- Guides the closing string through the ball of a soft thumb, and carries the column load of that string.
- Datum: centre of a fixed, greased 8 mm ball with a 1.9 mm slot, out of which the string comes. This piece stands on the ball and swivels over it through 90° as the thumb rolls.
- Far end: the thumb's first fold line, about 26 mm from the datum, 1.5 mm behind the string's axis and 11° out of square with it. The next tube begins there with a round nose of 1 mm radius. It leaves at 18° to this axis and folds 0 to 90°.
- String: two strands of 0.7 mm.
- Load: 60 N along the string.
- Soft silicone grips it all round.
- Dry indoors; 10 a year.

One end swivels on a ball and the other is a hinge, both under 60 N, so this is acetal tube, 6 mm outside with a 2 mm bore. Its section then sees 60 / 25 mm² = 2.4 MPa of even pressure. The next tube presses off the axis, with a lever of up to 4 mm when folded, and adds 60 × 4 / 21 mm³ = 11.4 MPa of bending. That makes about 14 MPa, and acetal yields at about 65 MPa.

The ball end is turned in a collet to a 120° cone, 4.7 mm wide at its mouth. It touches the ball on a ring of 4 mm diameter, wide enough to bridge the 1.9 mm slot at any roll angle. A 0.5 mm chamfer takes the sharp rim off the outside. The end stands 3.3 mm from the ball's centre.

The far end has a groove of 1.05 mm radius for the next tube's nose. The fold line is skewed to this tube, so the groove is milled in tilted soft jaws. A square groove would carry the nose on one corner. The front is mitred to clear the next tube as it folds: 50° from square to that tube when unfolded, which is 37° from square to this one.

Left plain, the bore's mouth in the mitre would be a sharp edge of about 53°, and in a full fold the string turns over it by 45° or more under 60 N. It would fray there, so that mouth is rounded to 0.5 mm radius and polished. In front of it 1.5 mm of the mitre stays flat. The string also turns over the next tube's mouth, a sharp edge of 45°, so that tube's designer is asked for the same radius there.

The model, in CadQuery:

```python
"""Thumb liner. Through the thenar, from its seat on the ball to the thumb's first notch; z = 0 is the ball's centre."""

from math import cos, radians, sin, tan
import cadquery as cq

FLAT_Y = -7
NOTCH_DEPTH = 6
PIVOT_Y = FLAT_Y + NOTCH_DEPTH  # a notch folds about its root
FLEXOR_Y = -2.5
FLEXOR_LINER_D = 6
LINER_BORE = 2
GROOVE_R, GROOVE_LIP, GROOVE_MITRE = 1.05, 25, 50
MOUTH_R = 0.5  # the string turns over the bore's mouth in the mitre; polished
THUMB_RISE, THUMB_TURN = 32, 35  # above the level; gripping face turned about the thumb's own line
ROLL_LEAN = 15
THUMB_AT, THENAR_L = (4, -6, 13.5), 21  # where the thumb's line begins, from the roll axis; from there to the first notch
BALL_D = 8
BALL_Z = 14
BALL_SEAT_D, BALL_SEAT_ANGLE, BALL_SEAT_CHAMFER = 4.7, 120, 0.5


def position(place):
    return cq.Vector(*place.toTuple()[0])


def line(start, end):
    """A place at the start, with z toward the end and x level."""
    way = position(end) - position(start)
    return cq.Location(cq.Plane(position(start), cq.Vector(-way.y, way.x, 0), way))


THUMB_LINE = cq.Location(THUMB_AT, (0, 1, 0), 90 - THUMB_RISE + ROLL_LEAN) * cq.Location(
    (0, 0, 0), (0, 0, 1), -THUMB_TURN
)
THUMB_NOTCH = THUMB_LINE * cq.Location((0, 0, THENAR_L))
ON_FLEXOR = cq.Location((0, FLEXOR_Y, 0))
ON_BALL = cq.Location((0, 0, BALL_Z))
THENAR_FLEXOR = line(ON_BALL, THUMB_NOTCH * ON_FLEXOR)
THENAR_FLEXOR_L = (position(THUMB_NOTCH * ON_FLEXOR) - position(THENAR_FLEXOR)).Length
THENAR_GROOVE = THENAR_FLEXOR.inverse * THUMB_NOTCH * ON_FLEXOR

HEEL_Y = PIVOT_Y - FLEXOR_Y  # nose and groove lie so far behind a liner's axis


def on_groove(angle):
    """The point of the groove's arc at an angle, as y and z."""
    return HEEL_Y + GROOVE_R * cos(radians(angle)), GROOVE_R * sin(radians(angle))


def liner_end():
    """What back lip and groove cut from a liner, from its back to its front, where it runs clear of the mitre."""
    lip_y, lip_z = on_groove(-GROOVE_LIP)
    back = lip_y + FLEXOR_LINER_D / 2
    front = HEEL_Y - GROOVE_R - (FLEXOR_LINER_D + 3)
    return (
        cq.Workplane("YZ")
        .moveTo(back, lip_z)
        .lineTo(lip_y, lip_z)
        .threePointArc(on_groove(-(GROOVE_LIP + 180) / 2), (HEEL_Y - GROOVE_R, 0))
        .lineTo(front, 0)
        .lineTo(front, FLEXOR_LINER_D)
        .lineTo(back, FLEXOR_LINER_D)
        .close()
        .extrude(FLEXOR_LINER_D, both=True)
    )


SEAT_APEX = (BALL_D / 2 + 0.02) / sin(radians(BALL_SEAT_ANGLE / 2))  # from the ball's centre
SEAT_RIM = SEAT_APEX - BALL_SEAT_D / 2 / tan(radians(BALL_SEAT_ANGLE / 2))

# Bore, seat and chamfered rim in one profile
liner = (
    cq.Workplane("XZ")
    .polyline(
        [
            (LINER_BORE / 2, SEAT_APEX - LINER_BORE / 2 / tan(radians(BALL_SEAT_ANGLE / 2))),
            (BALL_SEAT_D / 2, SEAT_RIM),
            (FLEXOR_LINER_D / 2 - BALL_SEAT_CHAMFER, SEAT_RIM),
            (FLEXOR_LINER_D / 2, SEAT_RIM + BALL_SEAT_CHAMFER),
            (FLEXOR_LINER_D / 2, THENAR_FLEXOR_L + 1),
            (LINER_BORE / 2, THENAR_FLEXOR_L + 1),
        ]
    )
    .close()
    .revolve(360, (0, 0, 0), (0, 1, 0))
)

# The mitre comes first, then the bore's mouth is rounded while it is a whole ring, and the groove is cut last
mitre = cq.Workplane("XY").box(
    3 * FLEXOR_LINER_D, 3 * FLEXOR_LINER_D, FLEXOR_LINER_D, centered=(True, True, False)
)
liner = liner.cut(mitre.val().moved(THENAR_GROOVE * cq.Location((0, HEEL_Y, 0), (1, 0, 0), GROOVE_MITRE)))
mouth = liner.faces(">Z").val().innerWires()[0]
liner = liner.newObject(mouth.Edges()).fillet(MOUTH_R)
liner = liner.cut(liner_end().val().moved(THENAR_GROOVE))

result = liner
```
